In this block a spool shuttles to and fro and measures 0.2 cm³ of grease a stroke, at up to 345 bar. A divider has three, so 6,000 a year.

Datum: centre of the face against the base, x across, z up.
- Base ports: supply (0, -6.5), signals (±8, -6.5), outlets (±16, -6.5), spool ends (±25.5, 4.5). The base holds the O-rings, in 6.5 mm recesses, and has M6 threads at (±25, -4.5).
- Spool: 6.49 mm, no seals, 54.2 mm long, travel 6 mm. From its middle, lands reach to 2 mm and from 14 to 22 mm each way. They must meet supply, signals and outlets at their x positions.
- End plugs: M10 x 1, 8 mm long, sealing under their heads. They stop the spool.
- In front: a G1/8 pressure indicator, 8 mm of thread, on either side. It must see its outlet's pressure wherever the spool stands.

Blocks sit at a pitch of 23.4 mm and come off singly. Outdoors, -20 to 60 °C.

The dose is bore area times travel: 33.2 x 6 = 199 mm³. The plugs stop the spool, so the length follows: 54.2 + 6 + 2 x 8 = 76.2 mm.

The spool seals by fit alone. Its 6.5 mm bore is reamed, honed to 0.01 mm of play and masked from the zinc. I mill the block from free-cutting steel.

The bore lies level with the end ports, which reach it straight. The other five ports slant up to it from their lower row. That leaves 2.5 mm of steel between the bore and the holes for the M6 screws, which hold against 7 x 33.2 x 34.5 = 8 kN.

Each indicator's port is fed by its own drilling from the outlet, which passes 4.6 mm clear of the bore, so the spool can't shut it.

A height of 23 mm leaves 0.4 mm between neighbours. The thinnest wall under pressure, 2 mm over the plug's thread, sees 34.5 x (7² + 5²) / (7² - 5²) = 106 MPa.

CAD program (CadQuery, mm):

```python
"""Spool block."""

from math import radians, tan
import cadquery as cq

G8 = (9.73, 0.907)
M10F = (10, 1)
ENGAGE8 = 8
HALF = 38.1
SECTION = 23.4
BLOCK_T = 32
SPOOL_Y = 15
SPOOL_Z = 4.5
TELL_X = 10
TELL_Z = -4
ROW_Z = -6.5
SWITCH_X = 8
OUT_X = 16
END_X = 25.5
PASSAGE = 2.5
FACE_PORTS = [(0, ROW_Z)] + [(s * x, z) for x, z in ((SWITCH_X, ROW_Z), (OUT_X, ROW_Z), (END_X, SPOOL_Z)) for s in (-1, 1)]
BLOCK_SCREWS = [(-25, -4.5), (25, -4.5)]
BLOCK_SINK = 6.3
SPOOL_D = 6.5
PLUG_L = 8


def revolved(points, at, along):
    """A turned cutter; points are (radius, depth along the hole)."""
    cutter = cq.Workplane("XZ").polyline(points).close().revolve(360, (0, 0, 0), (0, 1, 0))
    place = cq.Plane(origin=at, normal=along).location
    return cq.Workplane(obj=cutter.val().moved(place))


def hole(at, along, d, depth, lead=0.0):
    """Depth is that of the full diameter."""
    r = d / 2
    tip = depth + r * tan(radians(31))
    return revolved([(0, lead), (r, lead), (r, depth), (0, tip)], at, along)


def tapped(at, along, thread, length, depth):
    major, pitch = thread
    r = round(major - pitch, 1) / 2
    tip = depth + r * tan(radians(31))
    return revolved([(0, 0), (major / 2, 0), (major / 2, length), (r, length), (r, depth), (0, tip)], at, along)


def pipe_port(at, along):
    return tapped(at, along, G8, ENGAGE8 + 1.5, ENGAGE8 + 3)


def slanted(start, end):
    way = cq.Vector(*end) - cq.Vector(*start)
    return hole(start, way.normalized(), PASSAGE, way.Length, lead=-2)


block = cq.Workplane("XY").box(2 * HALF, BLOCK_T, SECTION - 0.4, centered=(True, False, True))

for x, z in FACE_PORTS:
    if z == SPOOL_Z:
        block = block.cut(hole((x, 0, z), (0, 1, 0), PASSAGE, SPOOL_Y))
    else:
        block = block.cut(slanted((x, 0, z), (x, SPOOL_Y, SPOOL_Z)))

block = (
    block.copyWorkplane(cq.Workplane("ZX", origin=(0, BLOCK_T, 0)))
    .pushPoints([(z, x) for x, z in BLOCK_SCREWS])
    .cboreHole(6.4, 10.5, BLOCK_SINK)
)

for s in (-1, 1):
    block = block.cut(tapped((s * HALF, SPOOL_Y, SPOOL_Z), (-s, 0, 0), M10F, PLUG_L + 1.5, PLUG_L + 2.5))
    # An indicator's port is fed from the outlet past the bore, so the spool never shuts it off.
    block = block.cut(pipe_port((s * TELL_X, BLOCK_T, TELL_Z), (0, -1, 0)))
    block = block.cut(slanted((s * OUT_X, 0, ROW_Z), (s * TELL_X, BLOCK_T - ENGAGE8 - 3, TELL_Z)))

spool_bore = cq.Workplane("YZ", origin=(0, SPOOL_Y, SPOOL_Z)).circle(SPOOL_D / 2).extrude(HALF, both=True)

result = block.cut(spool_bore)
```
